First gear of a servo's reduction, fixed on the motor's shaft. That shaft is 1 mm in diameter with a flat, 0.9 mm across it, and the flat runs 2.2 mm up from a shoulder to the shaft's end. Take the shoulder as datum. The motor's boss, 3.7 mm across, stands still around the shaft and ends 0.2 mm below datum.

The pinion drives a 20-tooth wheel: module 0.3, shift -0.45, tip diameter 6.33, 4.35 mm away, with its teeth between 0.2 and 1.3 mm above datum. The stage should reduce by about 2.2:1.

It runs greased at 14,000 rpm and carries 10.4 mN m at peak, in both directions. It must not creep along the shaft. We build 1,200 a year.

A ratio of 2.2 against 20 teeth gives nine. So few teeth would be undercut at the root, so the profile is shifted outward by 0.45, which mirrors the wheel's shift and keeps the centre distance at 0.3 x 29 / 2 = 4.35 mm. The teeth are shortened a little so that their tips don't run to a point. The tip diameter is 3.48 mm.

The gear is 2.2 mm long, the full length of the flat, which covers the wheel's face at both ends and gives the most grip. A broached bore with a flat takes the torque; 0.02 mm of play is left for retaining compound, which holds the pinion endways. Between bore and tooth roots 0.6 mm remains.

It is turned, broached and hobbed from 16MnCr5, then case-hardened: hard flanks for the speed over a tough core. A chamfer at the foot helps it onto the shaft. It is only 0.05 mm wide, because the pinion slides past the shoulder by the chamfer's width before it stops: a 0.3 mm chamfer would let it rub on the motor's boss, 0.2 mm down, while this one stops it 0.15 mm short. Let the compound cure with the shaft pointing down and its end and the pinion both resting on a flat plate; the two are then flush, and the 0.2 mm gap to the boss is kept.

The model, in CadQuery:

```python
"""Motor pinion."""

import math
import cadquery as cq

LEAD_IN = 0.05  # small, so that the shaft's shoulder stops the pinion short of the motor's boss
MODULE, TEETH, SHIFT, ADDENDUM = 0.3, 9, 0.45, 0.85
PRESSURE_ANGLE, DEDENDUM = 20, 1.25
THIN_FAST = 0.015
BOND_PLAY = 0.02
MOTOR_PINION_Z = (28.3, 30.5)
MOTOR_SHAFT = 1
MOTOR_FLAT = 0.9

tip_d = MODULE * (TEETH + 2 * (SHIFT + ADDENDUM))
root_d = MODULE * (TEETH + 2 * (SHIFT - DEDENDUM))
base_d = MODULE * TEETH * math.cos(math.radians(PRESSURE_ANGLE))


def involute(angle):
    return math.tan(angle) - angle


def half_tooth(d):
    """Half the angle that a tooth spans at a diameter."""
    flank = math.radians(PRESSURE_ANGLE)
    thick = MODULE * (math.pi / 2 + 2 * SHIFT * math.tan(flank)) - THIN_FAST
    return math.degrees(thick / (MODULE * TEETH) + involute(flank) - involute(math.acos(base_d / d)))


def polar(radius, angle):
    return radius * math.cos(math.radians(angle)), radius * math.sin(math.radians(angle))


def tooth_gap(height):
    """What the hob takes from a blank between two teeth, the first of which stands on +x."""
    base_r, root_r, outer_r = base_d / 2, root_d / 2, tip_d / 2 + 0.01
    radii = [base_r + share * (outer_r - base_r) for share in (0, 0.1, 0.3, 0.6, 1)]
    side = [(r, half_tooth(2 * r)) for r in radii]
    near, far = [polar(r, a) for r, a in side], [polar(r, 360 / TEETH - a) for r, a in side]
    return (
        cq.Workplane("XY")
        .spline(near)
        .lineTo(*polar(outer_r + MODULE, 180 / TEETH))
        .lineTo(*far[-1])
        .spline(far[::-1])
        .threePointArc(polar(root_r, 180 / TEETH), near[0])
        .close()
        .extrude(height)
    )


def hobbed(height):
    """A turned blank, hobbed from end to end."""
    blank = cq.Workplane("XY").circle(tip_d / 2).extrude(height)
    gap = tooth_gap(height)
    for k in range(TEETH):
        blank = blank.cut(gap.rotate((0, 0, 0), (0, 0, 1), k * 360 / TEETH))
    return blank


def flatted(d, across, height, play=0.0):
    """A shaft's end, with its flat toward +x."""
    r, flat = (d + play) / 2, across - (d - play) / 2
    y = math.sqrt(r**2 - flat**2)
    return cq.Workplane("XY").moveTo(flat, y).threePointArc((-r, 0), (flat, -y)).close().extrude(height)


height = MOTOR_PINION_Z[1] - MOTOR_PINION_Z[0]
lead_r = MOTOR_SHAFT / 2 + LEAD_IN
lead_in = cq.Workplane(obj=cq.Solid.makeCone(lead_r, 0, lead_r))

result = (
    hobbed(height)
    .cut(flatted(MOTOR_SHAFT, MOTOR_FLAT, height, BOND_PLAY))
    .cut(lead_in)
)
```
